Wanted: the propeller for a ducted thruster on inspection vehicles. Distances run aft from the hub's front face.

- Thrust 79 N ahead in still water; it must also run astern.
- Motor: 0.86 N m at 3,870 rpm, 5,115 rpm unloaded, 1.02 N m peak.
- Duct bore 82 mm. Screw tips stand in to a radius of 40 mm at −3 and +22, each 4 mm across. The propeller slides in past the rear ones.
- Shaft 4.98 mm. The hub is clamped over a length of 21 mm between faces 11 mm in diameter.
- Drive: a 2 mm cross pin in the shaft, 14 mm long, centred at +1.3. Its free ends may swell to 2.25 mm.
- Silt, weed and sea water; the depot replaces it as a wear part.
- 1,000 a year.

Twisted blades are slow to mill, and this is a wear part, so one mould pays at 1,000 a year. PA6-GF30 is stiff and does not corrode.

The diameter is 79.5 mm: 0.25 mm inside the screw tips, 1.25 mm inside the duct. With three blades of 85 mm pitch and estimated coefficients of 0.45 and 0.057, 79 N takes about 3,980 rpm and 0.80 N m. That lies almost on the motor's line, with no reserve, so it needs a tank test.

Blades thin from about 3 mm at the root to 1.3 mm at the tip, with 0.8 mm edges that fill in the mould and 1.2 mm root fillets. The mould parts along the blades' helix, and the hub drafts 0.6° both ways from there.

The 16 mm hub would be too thick to cool evenly, so three holes from each end thin it. A slot 2.4 wide and 2.6 deep takes the pin. One of the rear holes ends right behind it: 18 mm deep, it would leave a skin of only 0.4 mm, too thin to mould soundly. At 17 mm it leaves 1.4 mm, and all six holes have that depth, so that one size of core pin serves. The bore is reamed to 5.05 mm.

The model, in CadQuery:

```python
"""Propeller."""

import math
import cadquery as cq

PROP_D = 79.5
PROP_PITCH = 85
BLADES = 3
HUB_D = 16
HUB_L = 21
BLADE_MID = 11.5  # where the blade's centre line leaves the hub
BLADE_ROWS = [(5, -3.5, 3.2, 3.2), (11, -6.7, 7, 2.8), (17, -9.3, 10.6, 2.4), (23, -11.2, 13.4, 2.1), (29, -12.6, 15.2, 1.8), (35, -13.4, 15.9, 1.5), (41, -13.7, 15.9, 1.3)]
BLADE_EDGE, FACE_SHARE = 0.8, 0.2  # land at the edges; the share of the belly that lies on the pressure face
ROOT_D, ROOT_R = 15.4, 1.2  # the blend between blade and hub
DRAFT = 0.6
PARTING_LOW, PARTING_HIGH, PARTING_FALL = 2.5, 20, (40, 60)  # the mould's parting climbs each blade and falls between these angles
HUB_BORE = 5.05  # reamed
CORE_D, CORE_R, CORE_L, CORE_ANGLE = 2.8, 5, 17, 80  # holes from both ends thin the hub's wall; one from the rear ends 1.4 behind the drive slot
SLOT_W, SLOT_L = 2.4, 2.6  # drive slot in the hub's front face; the pin's free ends, up to 2.25 across, clear its floor and the face that clamps the hub in front


def polar(r, angle):
    return r * math.cos(math.radians(angle)), r * math.sin(math.radians(angle))


def turned(body, angle):
    return body.rotate((0, 0, 0), (0, 0, 1), angle)


def blade_section(out, lead, trail, thick):
    """A lens on the pitch helix, fuller on the back, with a land at each edge."""
    face, back = [], []
    for k in range(7):
        across = lead + (trail - lead) * k / 6
        helix = BLADE_MID + PROP_PITCH * math.atan2(across, out) / math.tau
        steep = math.hypot(1, PROP_PITCH / (math.tau * max(math.hypot(out, across), HUB_D / 2)))
        belly = (thick - BLADE_EDGE) * (1 - (k / 3 - 1) ** 2)
        face.append((across, helix + steep * (BLADE_EDGE / 2 + belly * FACE_SHARE)))
        back.append((across, helix - steep * (BLADE_EDGE / 2 + belly * (1 - FACE_SHARE))))
    steps = [k / 6 for k in range(7)]
    return (
        cq.Workplane("YZ", origin=(out, 0, 0))
        .spline(face, parameters=steps)
        .lineTo(*back[-1])
        .spline(back[::-1], parameters=steps)
        .close()
        .val()
    )


def blades():
    """The blades on a core a little inside the hub, trimmed to the duct and blended at their roots."""
    duct = turned(cq.Workplane("XY").circle(PROP_D / 2).extrude(HUB_L), 180)
    blade = cq.Workplane(obj=cq.Solid.makeLoft([blade_section(*row) for row in BLADE_ROWS])).intersect(duct)
    star = turned(cq.Workplane("XY").circle(ROOT_D / 2).extrude(HUB_L), 180)
    for k in range(BLADES):
        star = star.union(turned(blade, 360 * k / BLADES))
    return (
        star.edges("%BSPLINE")
        .filter(lambda e: math.hypot(e.positionAt(0.5).x, e.positionAt(0.5).y) < HUB_D / 2)
        .fillet(ROOT_R)
    )


def front_half(reach):
    """All that lies in front of the mould's parting, out to reach: a floor, and a ridge under each blade."""
    sections = []
    for k in range(-1, 9):
        z = PARTING_LOW + (PARTING_HIGH - PARTING_LOW) * k / 8
        start = (z - BLADE_MID) * 360 / PROP_PITCH
        end = PARTING_FALL[1] + (PARTING_FALL[0] - PARTING_FALL[1]) * k / 8
        middle = (start + end) / 2
        sections.append(
            cq.Workplane("XY", origin=(0, 0, z))
            .moveTo(*polar(CORE_R, start))
            .threePointArc(polar(CORE_R, middle), polar(CORE_R, end))
            .lineTo(*polar(reach - 1, end))
            .threePointArc(polar(reach - 1, middle), polar(reach - 1, start))
            .close()
            .val()
        )
    ridge = cq.Workplane(obj=cq.Solid.makeLoft(sections))
    half = cq.Workplane("XY", origin=(0, 0, PARTING_LOW)).circle(reach).extrude(-HUB_L)
    for k in range(BLADES):
        half = half.union(turned(ridge, 360 * k / BLADES))
    return half


def hub_cones():
    """The hub as the rear half and as the front half of the mould form it: each draws off toward its own end."""
    taper = HUB_L * math.tan(math.radians(DRAFT))
    return [
        cq.Workplane("XZ")
        .polyline([(0, 0), (HUB_D / 2 + t, 0), (HUB_D / 2, HUB_L), (0, HUB_L)])
        .close()
        .revolve(360, (0, 0, 0), (0, 1, 0))
        for t in (taper, -taper)
    ]


def hub_cores(body, rear):
    """Cut the hollows that open to the hub's rear or front."""
    taper = CORE_L * math.tan(math.radians(DRAFT))
    for k in range(BLADES):
        x, y = polar(CORE_R, CORE_ANGLE + 180 * (not rear) + 360 * k / BLADES)
        core = cq.Solid.makeCone(
            CORE_D / 2,
            CORE_D / 2 - taper,
            CORE_L,
            cq.Vector(x, y, HUB_L if rear else 0),
            cq.Vector(0, 0, -1 if rear else 1),
        )
        body = body.cut(cq.Workplane(obj=core))
    if not rear:
        slot = cq.Workplane("XY").box(HUB_D + 2, SLOT_W, SLOT_L, centered=(True, True, False))
        body = body.cut(turned(slot, CORE_ANGLE))
    return body


rear_cone, front_cone = hub_cones()
relief = front_half(HUB_D).cut(front_cone)
propeller = rear_cone.cut(relief)  # draft both ways from the parting line
propeller = propeller.union(blades())
for rear in (True, False):
    propeller = hub_cores(propeller, rear)
propeller = propeller.cut(cq.Workplane("XY").circle(HUB_BORE / 2).extrude(HUB_L))

result = propeller
```
